At each end of its travel, a robot's twist axis is stopped by a rubber buffer that needs something solid behind it. The buffer is 22 mm across with an M6 stud 10 mm long. Its centre line passes 143 mm from the twist axis and 20 mm above a flat face on the aluminium arm casting, and it is pushed along that line. The drive's peak torque of 480 N m gives 3.4 kN there. The arm has two M6 threads under that line, 30 and 45 mm behind the buffer's seat. An 8 mm steel strut lying on the arm can back the heel, 54 mm behind that seat. A round housing of 120 mm radius about the axis stands on the inner side, and the moving half passes 52 mm above the face. Two per robot, 800 a year.

A plain block does this job, so it is sawn from 20 mm wide flat bar, drilled and tapped. It measures 54 x 20 x 30 mm. The length reaches the strut, which takes the push directly, so the screws needn't hold it by friction.

The buffer sits 20 mm up, and 3.4 kN there tries to tip the block over its heel with 68 N m. The two screws lie 24 and 9 mm ahead of the heel, and the front one takes about 2.5 kN, well within an M6 screw. They pass through the full 30 mm height.

At the heel, 3.4 kN bears on 20 x 8 mm of strut, or about 21 MPa, so 6061-T6 is ample. The buffer's thread is 13 mm deep for its 10 mm stud and ends well short of the first screw hole. With 20 mm of width the block stands at least 13 mm clear of the round housing. It is tumbled and painted.

CAD program (OpenSCAD, mm):

```openscad
// Stop block.

$fn = 96;

eps = 0.01;

stop_block = [54, 20];      // runs back from the bumper face at x = 0
stop_block_h = 30;
stop_bumper_z = 20;

bolt_points = [[-30, 0], [-45, 0]];
bolt_clear = 6.6;           // M6 clearance

bumper_size = 6;            // M6 thread
bumper_pitch = 1;
bumper_depth = 13;

module blank() {
    translate([-stop_block[0], -stop_block[1] / 2, 0])
        cube([stop_block[0], stop_block[1], stop_block_h]);
}

// Tapped hole going down from z = 0, with its core drilled further.
module thread(size, depth, pitch) {
    r = size / 2;
    core = r - pitch / 2;
    further = 2 * pitch;
    rotate_extrude()
        polygon([
            [0, eps],
            [r, eps],
            [r, -depth],
            [core, -depth],
            [core, -depth - further],
            [0, -depth - further - 0.36 * core]
        ]);
}

difference() {
    blank();

    for (p = bolt_points)
        translate([p[0], p[1], -eps])
            cylinder(d = bolt_clear, h = stop_block_h + 2 * eps);

    translate([0, 0, stop_bumper_z])
        rotate([0, 90, 0])
            thread(bumper_size, bumper_depth, bumper_pitch);
}
```
